Between the inner rings of two 15 × 32 × 9 mm bearings, this part passes on a clamp force of 6.5 kN while turning with the shaft. Take the lower bearing's top face as zero: the upper bearing starts at 23 mm. The rings' end faces run from 15.6 to 20.4 mm diameter.

A fixed tube of 28 mm bore surrounds it up to 21 mm; above that sits a spring of 25 mm bore. The shaft, 14.985 mm thick, hardened stainless 420 with a 0.5 mm chamfer on its end, is pushed in from above after everything else, and must find its way through blind. Length errors change the bearing preload by about 5 N for each 0.1 mm. One per motor, 1,000 a year.

The shaft's own steel, stainless 420, is the natural choice: both then grow alike with heat and the clamp stays as set. The piece is turned from bar, and the parted end is faced to length, parallel to the other.

A sleeve of 18 mm outside and 15.1 mm bore is 23 mm long. At its chamfered ends 6.5 kN gives 107 MPa, which soft 420 bears. Of the bearings it touches only the inner rings.

Loose in a 28 mm tube, a plain sleeve could drop 5 mm aside and block the shaft. Two thin collars of 27.5 mm keep it within 0.25 mm of the axis, less than the shaft's chamfer can gather. They stand 4 mm from each end, so the upper one is clear of the spring, and they never touch the tube once the shaft is in.

The part in CadQuery (millimetres):

```python
"""Bearing spacer. Stands between the inner rings. It is of the shaft's steel, so heat leaves their clamp as it is.
While the shaft is out, two collars keep it in line in the carrier's tube."""

import cadquery as cq

LEAD_IN = 0.3
BEARING_W = 9
LOWER_BEARING_Z, UPPER_BEARING_Z = 9, 41
SPACER_D, SPACER_BORE = 18, 15.1
SPACER_L = UPPER_BEARING_Z - LOWER_BEARING_Z - BEARING_W
SPACER_COLLAR_T, SPACER_COLLAR_Z, SPACER_PLAY = 1, 4, 0.5  # from each end; the play is in the carrier's tube
TUBE_STEP_D = 28
SPACER_COLLAR_D = TUBE_STEP_D - SPACER_PLAY
STANDING = (True, True, False)

spacer = (
    cq.Workplane("XY")
    .cylinder(SPACER_L, SPACER_D / 2, centered=STANDING)
    .pushPoints([(0, 0, SPACER_COLLAR_Z), (0, 0, SPACER_L - SPACER_COLLAR_Z - SPACER_COLLAR_T)])
    .cylinder(SPACER_COLLAR_T, SPACER_COLLAR_D / 2, centered=STANDING)
    .faces(">Z").workplane().hole(SPACER_BORE)
    # the bore's two ends
    .edges(cq.selectors.RadiusNthSelector(0)).chamfer(LEAD_IN)
    # each collar's rim, on the side of the nearer end
    .edges(cq.selectors.RadiusNthSelector(-1)).edges("<Z or >Z").chamfer(LEAD_IN)
)

result = spacer
```
